- Upright in the frame of a floor cabinet under a robot arm; 6,000 a year, six to a cabinet, on its left and right sides.
- Datum: centre of the lower end. It stands on a steel base plate and carries a steel deck 813 mm above; all three must form one rigid frame.
- Outer face, on the four end columns: two 2 mm sheet covers meet over the column's middle. Each is held by M5 screws 12 mm from the middle, at heights 20 and 793.
- Inner face, on some columns: a 4 mm plate and cable clips, held by M5 screws 12 mm either side of the middle, at heights 408 and 793.
- Load at the top: 850 N up or down, and 620 N sideways as the arm swings.
- Room: 58 mm from the covers inward to the controller.

A closed section suits a column that is pushed sideways in any direction, so this is 50 × 50 mm square tube in S235, sawn to 813 mm and welded at both ends, on three sides only: a bead on the outer face would hold the covers off.

Held at both ends, it bends with 620 × 813 / 2 = 252 N m. Over a section modulus of about 8,800 mm³ at the screw holes that is under 30 MPa, and the top sways about 0.5 mm. Strength alone would allow a thinner wall. The 5 mm wall is there for the M5 threads, which get six turns without rivet nuts.

All three screw heights are tapped on both sides of the middle, on the outer and the inner face: twelve holes. Not every column uses them all, but one piece then fits all six places, with either tapped face outward. It does not fit upside down: the middle holes are 408 mm from the lower end but 405 mm from the upper, and the inner plate's screws would miss them by 3 mm. So the upper end must be marked when the holes are drilled. The holes end 0.5 mm inside the flat between the rounded corners.

The part in CadQuery (millimetres):

```python
"""Column."""

import cadquery as cq

HEIGHT = 835
BASE = 12
DECK = 10
COLUMN = 50
COLUMN_WALL = 5
COVER_SCREW, COVER_SCREW_Z = 12, (32, 420, 805)
THREAD = 5  # major diameter

COLUMN_LENGTH = HEIGHT - BASE - DECK
BORE = COLUMN - 2 * COLUMN_WALL

bore = (
    cq.Workplane("XY")
    .rect(BORE, BORE)
    .extrude(COLUMN_LENGTH)
    .edges("|Z")
    .fillet(COLUMN_WALL)
)

tube = (
    cq.Workplane("XY")
    .rect(COLUMN, COLUMN)
    .extrude(COLUMN_LENGTH)
    .edges("|Z")
    .fillet(2 * COLUMN_WALL)
    .cut(bore)
)

# cover screws
column_holes = (
    cq.Workplane("YZ")
    .pushPoints([(j * COVER_SCREW, z - BASE) for j in (1, -1) for z in COVER_SCREW_Z])
    .circle(THREAD / 2)
    .extrude(COLUMN, both=True)
)

result = tube.cut(column_holes)
```
